A position lamp shines out of the nose of each motor pod on a spraying drone. This part closes the window in front of it. Distances are from the motor's axis, along the arm; heights from the pod's joint.

Requirements:
- Fill a window 32 mm wide at the joint and 15 mm deep, whose sides close in by 3 degrees. The pod wall there runs from 48.5 to 51 mm.
- The upper half of the pod closes the window's top edge at height 0.
- Stay clear of the lamps, which end at 45.5 mm.
- Spread three point-like lamps so that they can be seen from the side.
- Keep out spray and wash water, and stand knocks in transport.
- 12,000 a year.

Clear and tough points to polycarbonate, and the quantity to injection moulding. The lens is a plain block that drops into the open window from above and is bonded there, with 0.1 mm a side for adhesive. Its edges have the same 3 degree taper as the window, which also lets it leave the mould.

The foot has a gap too. If the lens were as high as the window is deep, 15 mm, adhesive under it or a slightly shallow window would lift it above the joint and keep the pod's halves apart. So it is 0.3 mm shorter, 14.7 mm high; it is bonded with its top level with the joint, and adhesive fills the gap below.

It is 3.8 mm thick at the top edge and starts 48.4 mm out, which leaves 2.9 mm to the lamps. The front stands 1.2 mm proud of the pod. Seven upright flutes, 4 mm apart, run down it and spread the light sideways. They taper downward, so they draw with the rest.

The gate would mark a visible face, so it goes on a small flat pad at the top of the inner face, inside the pod.

CAD program (CadQuery, mm):

```python
"""Lamp lens. A fluted pane that fills the window in the housing's nose."""

import math

import cadquery as cq

POD_NOSE = 51
LENS_HALF, LENS_DEEP, LENS_BACK = 16, 15, POD_NOSE - 2.6

# "YX" looks down: its x runs along Y, its y along X, and it extrudes towards -Z
pane = (
    cq.Workplane("YX")
    .center(0, (LENS_BACK + POD_NOSE + 1.2) / 2)
    .rect(2 * (LENS_HALF - 0.1), POD_NOSE + 1.2 - LENS_BACK)
    .extrude(LENS_DEEP - 0.3, taper=3)  # leaves 0.3 under its foot for adhesive
)

# a flat pad for the gate
pad = (
    cq.Workplane("YX")
    .center(0, (LENS_BACK + POD_NOSE) / 2)
    .rect(6, POD_NOSE - LENS_BACK)
    .extrude(2.5)
)

# flutes, 2.4 across at the top and 1.2 at the foot
flute_deep = LENS_DEEP - 1
flutes = (
    cq.Workplane("YX")
    .center(0, POD_NOSE + 0.9)
    .rarray(4, 1, 7, 1)
    .circle(2.4 / 2)
    .extrude(flute_deep, taper=math.degrees(math.atan((2.4 - 1.2) / 2 / flute_deep)))
)

result = pane.union(pad).union(flutes)
```
